- Datum: the shoulder of a mower engine's upright crankshaft, measured downward.
- Job: carry the blade bar on the shaft and drive a belt to the generator.
- Shaft: 25 mm, 47 mm long below the shoulder, with an 8 mm key and an M10 thread in its end.
- Blade bar: its top face sits 49.5 mm down. It has a hole for the shaft's M10 bolt and two for M8 screws, 23 mm either side of the axis.
- Belt: XPZ section, centre 9 mm down, on a datum diameter of 100 mm.
- Belt guard: a fixed plate 23 to 25 mm down, with a 70 mm opening round the axis.
- Load: 14 N m peak at 3,000 rpm, with shocks from stones.
- Wet grass; 300 a year.

Pulley and blade seat share a shaft, a key and a bolt, so I make them one turned piece. That saves a joint where the shocks are worst. C45 gives the threads and keyway some strength, and zinc plating protects it.

The top 18 mm is the pulley, 104 mm across, with a 38 degree groove as this diameter calls for. Below it the stem is 64 mm, which passes the guard's opening with 3 mm all round and leaves 5 mm of metal outside the M8 threads. Those are 18 mm deep and stand square to the keyway, so the two don't meet.

The hub is 49.5 mm long and the shaft 47. The centre bolt therefore clamps bar and hub up against the shoulder and doesn't bottom on the shaft.

The part in CadQuery (millimetres):

```python
"""Blade hub. z = 0 is its lower face, where the blade bar sits, and z points up: the shaft's shoulder is at z = 49.5.

BELT_Z, SHOULDER_Z, BLADE_Z, CARRIER_Z and BLADE_HUB_Z are heights from a level 10 mm above the shoulder.
"""

import math
import cadquery as cq

SIDES = (-1, 1)  # right, left
PITCH = {3: 0.5, 4: 0.7, 5: 0.8, 6: 1.0, 8: 1.25, 10: 1.5, 12: 1.75}
SHAFT_D = 25
KEY = (8, 7, 36)
KEYWAY_TO = 15.8
CUT_HIGH = 120
DECK_Z = 190
BELT_Z = -19
PULLEY_DS = (104, 67)
VEE = (9.7, 11)
VEE_ANGLES = (38, 34)
BLADE_T = 4
BLADE_Z = CUT_HIGH - DECK_Z
BLADE_BUSH = (18, BLADE_T + 0.5, 32, 5)
CARRIER_T, CARRIER_Z, CARRIER_SCREWS = 6, BLADE_Z + BLADE_BUSH[1], 23
BLADE_HUB_Z, BLADE_HUB_D, SHOULDER_Z, PULLEY_L = CARRIER_Z + CARRIER_T, 64, -10, 18


def turned(profile, origin=(0, 0, 0)):
    """Revolves (r, z) corners about z."""
    return cq.Workplane("XZ", origin=origin).polyline(profile).close().revolve(360, (0, 0), (0, 1))


def drilled_depth(m, depth):
    return depth + 4 * PITCH[m]


def tapped(origin, m, depth):
    """A blind tapped hole above the origin, with the drill's run-on and point."""
    r, end = (m - PITCH[m]) / 2, drilled_depth(m, depth)
    return turned([(0, 0), (m / 2, 0), (m / 2, depth), (r, depth), (r, end), (0, end + r * math.tan(math.radians(20)))], origin)


def chamfered(r, z0, z1, c=0.5):
    """One round step of a profile, broken at both ends."""
    return [(r - c, z0), (r, z0 + c), (r, z1 - c), (r - c, z1)]


def bore_profile(bore, length, c=0.3):
    return [(bore / 2 + c, 0), (bore / 2, c), (bore / 2, length - c), (bore / 2 + c, length)]


def vee_half(angle, depth):
    """Half the width of an SPZ groove or belt, that far under its top."""
    return VEE[0] / 2 - depth * math.tan(math.radians(angle / 2))


def vee(k, z):
    """The groove of the engine's (0) or the generator's (1) pulley."""
    r, low = PULLEY_DS[k] / 2, vee_half(VEE_ANGLES[k], VEE[1])
    return [(r, z - VEE[0] / 2), (r - VEE[1], z - low), (r - VEE[1], z + low), (r, z + VEE[0] / 2)]


BLADE_HUB_L, HUB_THREAD = SHOULDER_Z - BLADE_HUB_Z, 18
BLADE_HUB = (
    chamfered(BLADE_HUB_D / 2, 0, 0)[:2]
    + [(BLADE_HUB_D / 2, BLADE_HUB_L - PULLEY_L), (PULLEY_DS[0] / 2, BLADE_HUB_L - PULLEY_L)]
    + vee(0, BELT_Z - BLADE_HUB_Z)
    + chamfered(PULLEY_DS[0] / 2, 0, BLADE_HUB_L)[2:]
    + bore_profile(SHAFT_D, BLADE_HUB_L, 0.8)[::-1]
)

keyway = cq.Workplane("XY").box(KEYWAY_TO, KEY[0], BLADE_HUB_L, centered=(False, True, False))

hub = turned(BLADE_HUB).cut(keyway)
for s in SIDES:
    hub = hub.cut(tapped((0, s * CARRIER_SCREWS, 0), 8, HUB_THREAD))

result = hub
```
